Please design the moving half of a cable clamp: it is pressed down by thumb, holds by a ratchet, and swings away to free the cable. Datum: the clamp's seat, under the cable's centre; x across the cable, y along it, z up.

The body has a cradle with its floor at z 3.8, radius 4.5. Two closed eyes of 2.4 bore sit at x 7.2, z 7.3, in cheeks 1.15 thick with a lane of 4.7 between them. A sprung pawl bears toward the eyes at a radius of 12.6, 14° above their level, and can back off 0.9. The body's back wall, edge at x 9.5, z 4.6, must stop the strap at 110° open.

Cables measure 5.5 to 8.5 mm and all must be squeezed; a tug along them is 30 N. When the box's cover closes, a boss sweeps past the hinge end, so whatever sticks out there should taper to 2 mm wide or less.

Twelve go in each box: 24,000 a year.

The strap has to pass a pawl with many small teeth and snap into closed eyes, so it is moulded in PA6. Apart from its pins and a bevel it is one profile, 4.4 wide for the 4.7 lane, with 0.6° of draft from the middle plane. A plain two-part mould makes it.

Pins of 2.2, 5.8 long over both ends, reach 0.55 into each cheek. A bow of 1.8 section and 4.7 inner radius lies over the cable.

The ratchet curves about the pins at radius 12.6. Its ten teeth are 4° apart; over the cable, 7.2 from the hinge, that is 0.5 mm a click. The bore runs from about 8.6 down to 4.7, which squeezes the thinnest cable by 0.8. The teeth are 0.55 high, within the pawl's travel, and slightly undercut, so that a pull draws the pawl in.

A rib on the bow takes the thumb. Behind the knuckle a heel meets the back wall at 110°; its tip is bevelled to 1.4 wide for the passing boss.

The model, in OpenSCAD:

```openscad
// Clamp strap.

$fn = 192;

CLAMP_END = 9.5;
DRAFT = 0.6;
CRADLE_FLOOR = 3.8;
BORE = 5.2;
HINGE_X = 7.2;
HINGE_Z = 7.3;
KNUCKLE_R = 2.1;
PIN_D = 2.2;
PIN_L = 5.8;
STRAP_W = 4.4;
STRAP_T = 1.8;
STRAP_R = 4.7;
OPEN = 110;
ARM_T = 2;
RIB_X = -1;
RIB_T = 1.1;
FIN_H = 13;
RACK_R = 12.6;
RACK_T = 1;
TOOTH_H = 0.55;
TEETH = 10;
CLICK = 4;  // a click is 0.5 of cable
FIRST_TOOTH = 162;
UNDERCUT = 0.7;  // degrees about the hinge for each mm of tooth, so that a pull draws the pawl in
BACK_H = 4.6;
HEEL_R = 4.1;
HEEL_W = 1.4;  // the heel's tip is bevelled to this width, so that the cover's dimple passes it over a thick cable

INSET = STRAP_W / 2 * tan(DRAFT);  // what the draft takes off the outline at the strap's side
eps = 0.01;

function at_hinge(radius, angle) = [HINGE_X + radius * cos(angle), HINGE_Z + radius * sin(angle)];

// A point on the holding flank of the ratchet tooth at this angle.
function flank(angle, height) = at_hinge(RACK_R + height, angle - UNDERCUT * height);

// The inward normal of the edge from a to b.
function inward(a, b) = [a[1] - b[1], b[0] - a[0]] / norm(b - a);

// A disc drafted from the strap's middle to both sides; a negative inset makes the cutter of a drafted hole.
module drafted_disc(x, z, radius, inset = INSET) {
    side = STRAP_W / 2 + (inset < 0 ? eps : 0);
    side_r = radius - inset * side / (STRAP_W / 2);
    translate([x, 0, z])
        rotate([90, 0, 0])
            rotate_extrude()
                polygon([[0, -side], [side_r, -side], [radius, 0], [side_r, side], [0, side]]);
}

// A polygon drafted from the strap's middle to both sides, its [x, z] points counterclockwise.
module drafted_polygon(points) {
    count = len(points);
    normals = [for (i = [0:count - 1]) inward(points[i], points[(i + 1) % count])];
    side = [
        for (i = [0:count - 1])
            let (a = normals[(i + count - 1) % count], b = normals[i])
                points[i] + INSET / (1 + a * b) * (a + b)
    ];
    polyhedron(
        points = [
            for (p = side) [p[0], -STRAP_W / 2, p[1]],
            for (p = points) [p[0], 0, p[1]],
            for (p = side) [p[0], STRAP_W / 2, p[1]]
        ],
        faces = [
            [for (i = [count - 1:-1:0]) i],
            [for (i = [0:count - 1]) 2 * count + i],
            for (k = [0, count], i = [0:count - 1])
                let (j = (i + 1) % count)
                    [k + i, k + j, k + count + j, k + count + i]
        ]
    );
}

module drafted_rect(x0, x1, z0, z1) {
    drafted_polygon([[x0, z0], [x1, z0], [x1, z1], [x0, z1]]);
}

centre = CRADLE_FLOOR + BORE - STRAP_R;
last = FIRST_TOOTH + TEETH * CLICK;
first_click = (TEETH - 2) * CLICK;
heel = at_hinge(HEEL_R, OPEN + atan2(BACK_H - HINGE_Z, CLAMP_END - HINGE_X));
teeth = [for (i = [0:TEETH - 1], height = [0, TOOTH_H]) flank(FIRST_TOOTH + i * CLICK, height)];

// ratchet, curved about the hinge
module ratchet() {
    difference() {
        drafted_polygon(concat([[HINGE_X, HINGE_Z]], teeth, [at_hinge(RACK_R, last)]));
        drafted_disc(HINGE_X, HINGE_Z, RACK_R - RACK_T, -INSET);
    }
}

// bow over the cable, with its thumb rib
module bow() {
    difference() {
        union() {
            intersection() {
                drafted_disc(0, centre, STRAP_R + STRAP_T);
                drafted_rect(-10, 10, HINGE_Z - ARM_T / 2, FIN_H);
                drafted_disc(HINGE_X, HINGE_Z, RACK_R - 0.2);
            }
            drafted_rect(RIB_X - RIB_T / 2, RIB_X + RIB_T / 2, HINGE_Z, FIN_H);
            drafted_rect(3, HINGE_X, HINGE_Z - ARM_T / 2, HINGE_Z + ARM_T / 2);
        }
        drafted_disc(0, centre, STRAP_R, -INSET);
    }
}

// knuckle; its heel is the stop
heel_top = [HINGE_X, heel[1]];
heel_foot = at_hinge(KNUCKLE_R, 150);
// the heel's back ends just under the surface of the knuckle
heel_root = heel_foot + 0.07 * (heel_top - heel_foot);

module knuckle() {
    drafted_disc(HINGE_X, HINGE_Z, KNUCKLE_R);
    drafted_polygon([[HINGE_X, HINGE_Z], heel, heel_top, heel_root]);
}

// bevel at the heel's tip
module bevel() {
    translate([heel[0], 0, heel[1]])
        rotate([0, -first_click, 0])
            linear_extrude(height = 10, center = true)
                polygon([[0.5, 0.5 - HEEL_W / 2], [-2, -2 - HEEL_W / 2], [0.5, -2 - HEEL_W / 2]]);
}

module pin() {
    translate([HINGE_X, 0, HINGE_Z])
        rotate([90, 0, 0])
            cylinder(d = PIN_D, h = PIN_L, center = true);
}

module strap() {
    difference() {
        union() {
            bow();
            ratchet();
            knuckle();
        }
        bevel();
        mirror([0, 1, 0]) bevel();
    }
    pin();
}

strap();
```
